A wire rope pulls the top stage of a telescopic camera column back down. Its fixed end needs a holding point inside the outer tube.

Take the tube's flat inner wall as the datum face, and the rope's line as the datum line. The rope is 1.5 mm thick and runs upright, 5 mm off the wall. It arrives finished, with a stop sleeve 4.5 mm in diameter and 4 mm long on its end, and must be hooked in sideways. The sleeve's underside sits at height zero, and the rope pulls downward.

The wall has a 4.5 mm hole for an M4 screw from outside, 6 mm to the left of the rope's line as seen from inside the tube, and 5 mm below height zero. The next tube slides past 9.5 mm from the wall; a guide sits 5 mm above height zero.

The drive can pull 480 N at its peak. Dry indoor use, 150 a year.

A finished rope can't be threaded through a hole, so the anchor has an open slot. It is a piece of 6061-T6 flat bar, 8 × 16 × 14 mm, sawn, slotted and drilled in a jig.

The 2.5 mm slot is cut 6 mm deep from the face that lies on the tube. Once the block is screwed on, the wall closes the slot and the rope can't leave it. The sleeve bears on about 8 mm² around the slot: 480/8 = 60 MPa, well below the alloy's yield.

At 8 mm thick the block clears the sliding tube by 1.5 mm and allows M4 up to two diameters of thread.

The screw stands 6 mm beside the rope, so the peak also tries to turn the block with 480 × 0.006 = 2.9 N m. Only friction resists that; a pull test must prove it.

CAD program (OpenSCAD, mm):

```openscad
// Rope anchor. The origin is the middle of the block, z is up: the tube's wall lies at x = -4, the rope's line at x = 1, y = 3, and height zero at z = 7.

$fn = 96;
eps = 0.01;

WALL = 3;
OUTER = 90;
STRAND_OUT = 25;
SHEAVE_ROOT = 34;
RETURN_SHEAVE_SIDE = 19.25;
ROPE_D = 1.5;
ROPE_SLOT = 2.5;  // a finished rope is hooked into open slots
ROPE_R = (SHEAVE_ROOT + ROPE_D) / 2;
ANCHOR_SCREW = [19, 735];
ANCHOR_SCREW_D = 4;
ANCHOR_T = 8;
ANCHOR_W = 16;
ANCHOR_H = 14;
ANCHOR_Z = 733;

RETURN_OUTER = RETURN_SHEAVE_SIDE + ROPE_R;
ANCHOR_Y = (ANCHOR_SCREW[0] + STRAND_OUT) / 2;
ANCHOR_SLOT_Y = STRAND_OUT - ANCHOR_Y;
ANCHOR_SLOT_DEEP = OUTER / 2 - WALL - RETURN_OUTER + 1;  // the tube's wall closes it

module rope_slot() {
    translate([-ANCHOR_T / 2 - eps, ANCHOR_SLOT_Y - ROPE_SLOT / 2, -ANCHOR_H / 2 - eps])
        cube([ANCHOR_SLOT_DEEP + eps, ROPE_SLOT, ANCHOR_H + 2 * eps]);
}

module screw_hole() {
    translate([0, ANCHOR_SCREW[0] - ANCHOR_Y, ANCHOR_SCREW[1] - ANCHOR_Z])
        rotate([0, 90, 0])
            cylinder(d = ANCHOR_SCREW_D, h = ANCHOR_T + 2 * eps, center = true);
}

module anchor() {
    difference() {
        cube([ANCHOR_T, ANCHOR_W, ANCHOR_H], center = true);
        rope_slot();
        screw_hole();
    }
}

anchor();
```
